An induction coil hangs in the belly of a tilting cooking head and must be cooled. This part closes the belly from below, holds two fans and guides their air.

Datum: tilt axis and centreline of the head.
- The belly's underside is 164 mm below the axis, with an opening 252 mm wide. M4 screws come down through it 137 mm either side, at 160 and 10 mm ahead of the axis and 140 mm behind it.
- Front: a 1.5 mm plate closes the end. It starts to lean back by 18° at 198 mm ahead and 185 mm down. Rear: a flat cover at 175 mm.
- The coil reaches 180 mm below the axis.
- Fans: 120 mm square, 25 mm thick, holes 105 mm apart, centred 70 mm ahead and 80 mm behind. They must come out without removing the part.
- A fixed tray lies 326 mm below the axis; the head swings from 80° up to 32° down.
- Spray and grease. 400 a year.

Depth is squeezed between coil and tray. I put the floor 241 mm below the axis. With 25 mm fans on it, about 35 mm remains under the coil for the air to spread. The lower corners then swing at about 300 mm and clear the tray by 26 mm.

One sheet of 1.2 mm 304, laser cut and folded, forms floor, flanks and two top flanges. The flanges take pressed-in M4 nuts. It is 306 mm wide at the top and 258 mm at the floor. The front end is cut to follow the 18° slope, 0.2 mm clear of the plate where the slope starts and about 0.75 mm just above the floor.

Air enters through two grilles of ring slots 6.5 mm wide, about 10,000 mm² in all. It leaves through 28 slots of 33 × 5 mm in each flank, about 9,000 mm² for both. The flanks lean inward toward the bottom, so the slots face slightly down and shed spray.

Bare grilles would not keep spray out. With the head raised to 80° the floor stands 10° off upright, and spray from the front would go straight through the 6.5 mm slots to fans and coil. So each grille has a 130 mm disc of the same sheet, 20 mm below the floor, welded on by a wall round the front third of its edge. That leaves about 5,400 mm² open for each grille's 5,100, keeps the fan screws in reach and stays within the 300 mm swing. The disc reaches 9 mm past the slots. Spray that comes in by the open edge, more than 23° off square to the disc, can still reach the outer ring.

The fan screws are countersunk from below. Their heads lie flush, 6 mm clear of the discs, and a fan can be released there and drawn out at the back.

The part in CadQuery (millimetres):

```python
"""Vented box. Fans blow in through its floor; the air leaves by its flanks."""

from math import asin, cos, degrees, radians, sin, tan
import cadquery as cq

SHEET = 1.2
STOUT = 1.5
CLINCH_HOLE = {4: 5.4, 5: 6.4, 6: 8.7}
HEAD_X = 205
HEAD_FRONT = -198
HEAD_REAR = 175
BELLY_Z = -164
BELLY_X = 126
VENT_X, VENT_KNEE, VENT_LOW_X, VENT_Z, CHIN_LEAN = 153, -185, 129, -241, 18
SLOT, SLOT_PITCH, SLOT_COUNT = (33, 5), (44, 12), (7, 4)
FAN_Y = (-70, 80)
FAN_PITCH = 105
GRILLE_RINGS = (20, 31, 42, 53)
GRILLE_SLOT = 6.5
GRILLE_SPOKE = 7
GUARD_D, GUARD_DROP, GUARD_ARC = 130, 20, 60  # splash guard under each grille; its wall spans the arc to either side of its front
FAN_SCREW = (5, 12, 6.6)  # thread, length and head
VENT_SCREW_X, VENT_SCREW_Y = 137, (-160, -10, 140)


def polar(r, angle):
    return r * cos(radians(angle)), r * sin(radians(angle))


def corners(pitch, at=(0, 0)):
    return [(at[0] + i * pitch[0] / 2, at[1] + j * pitch[1] / 2) for j in (-1, 1) for i in (-1, 1)]


def arch(r, t, half_angle, toward=90):
    """The section of rolled sheet, with inside radius r."""
    a, b, c = toward - half_angle, toward, toward + half_angle
    return (
        cq.Workplane("XY")
        .moveTo(*polar(r, a))
        .threePointArc(polar(r, b), polar(r, c))
        .lineTo(*polar(r + t, c))
        .threePointArc(polar(r + t, b), polar(r + t, a))
        .close()
    )


def grille():
    """Rings of slots between four spokes."""
    slots = cq.Workplane("XY")
    for r in GRILLE_RINGS:
        half = 45 - degrees(asin((GRILLE_SPOKE + GRILLE_SLOT) / 2 / r))
        near, far = r - GRILLE_SLOT / 2, r + GRILLE_SLOT / 2
        for k in range(4):
            a, b, c = (45 + 90 * k + turn for turn in (-half, 0, half))
            slots = (
                slots.moveTo(*polar(near, a))
                .threePointArc(polar(near, b), polar(near, c))
                .tangentArcPoint(polar(far, c), relative=False)
                .threePointArc(polar(far, b), polar(far, a))
                .tangentArcPoint(polar(near, a), relative=False)
                .close()
            )
    return slots


VENT_LINE = [(-VENT_X, BELLY_Z), (-VENT_X, VENT_KNEE), (-VENT_LOW_X, VENT_Z), (VENT_LOW_X, VENT_Z), (VENT_X, VENT_KNEE), (VENT_X, BELLY_Z)]
CHIN_Y = HEAD_FRONT + (VENT_KNEE - VENT_Z) * tan(radians(CHIN_LEAN))
FAN_HOLES = [at for y in FAN_Y for at in corners((FAN_PITCH, FAN_PITCH), (0, y))]

(x0, z0), (x1, z1) = VENT_LINE[3:5]
back = STOUT / cos(radians(CHIN_LEAN)) + 0.2
chin_low_y = CHIN_Y + back - SHEET * tan(radians(CHIN_LEAN)) / 2

# bent sheet, open at both ends and between the flanges on top
part = (
    cq.Workplane("XZ", origin=(0, HEAD_FRONT, 0))
    .polyline(VENT_LINE)
    .close()
    .extrude(HEAD_FRONT - HEAD_REAR)
    .edges("|Y")
    .fillet(2 * SHEET)
    .faces("|Y")
    .shell(-SHEET)
)
part = part.cut(
    cq.Workplane("XY", origin=(0, 0, BELLY_Z)).box(2 * BELLY_X, 2 * (HEAD_REAR - HEAD_FRONT), 4 * SHEET)
)

chin = (
    cq.Workplane("YZ")
    .polyline([
        (HEAD_FRONT + back, 0),
        (HEAD_FRONT + back, VENT_KNEE),
        (chin_low_y, VENT_Z + 2 * SHEET),
        (chin_low_y, VENT_Z - 5),
        (HEAD_FRONT - 5, VENT_Z - 5),
        (HEAD_FRONT - 5, 0),
    ])
    .close()
    .extrude(HEAD_X, both=True)
)
part = part.cut(chin)

for side in (-1, 1):
    flank = cq.Plane(
        origin=(side * (x0 + x1) / 2, 0, (z0 + z1) / 2),
        xDir=(0, 1, 0),
        normal=(side * (z1 - z0), 0, x0 - x1),
    )
    part = part.cut(cq.Workplane(flank).rarray(*SLOT_PITCH, *SLOT_COUNT).slot2D(*SLOT).extrude(-SHEET))

# the guards' walls and their discs: they keep spray out of the grilles when the head is raised
air_slots = grille().extrude(SHEET)
guard = (
    arch(GUARD_D / 2 - SHEET, SHEET, GUARD_ARC, -90)
    .extrude(-GUARD_DROP)
    .union(cq.Workplane("XY", origin=(0, 0, -GUARD_DROP)).circle(GUARD_D / 2).extrude(-SHEET))
)
for y in FAN_Y:
    part = part.cut(air_slots.translate((0, y, VENT_Z))).union(guard.translate((0, y, VENT_Z)))

# flush screws: a fan is undone from below and drawn out at the back
part = (
    part.copyWorkplane(cq.Workplane("YX", origin=(0, 0, VENT_Z)))
    .pushPoints([(y, x) for x, y in FAN_HOLES])
    .cskHole(FAN_SCREW[0] + 0.2, FAN_SCREW[2] + 0.1, 90, depth=SHEET)
)
part = (
    part.copyWorkplane(cq.Workplane("XY", origin=(0, 0, BELLY_Z)))
    .pushPoints([(side * VENT_SCREW_X, y) for side in (-1, 1) for y in VENT_SCREW_Y])
    .hole(CLINCH_HOLE[4], depth=SHEET)
)

result = part
```
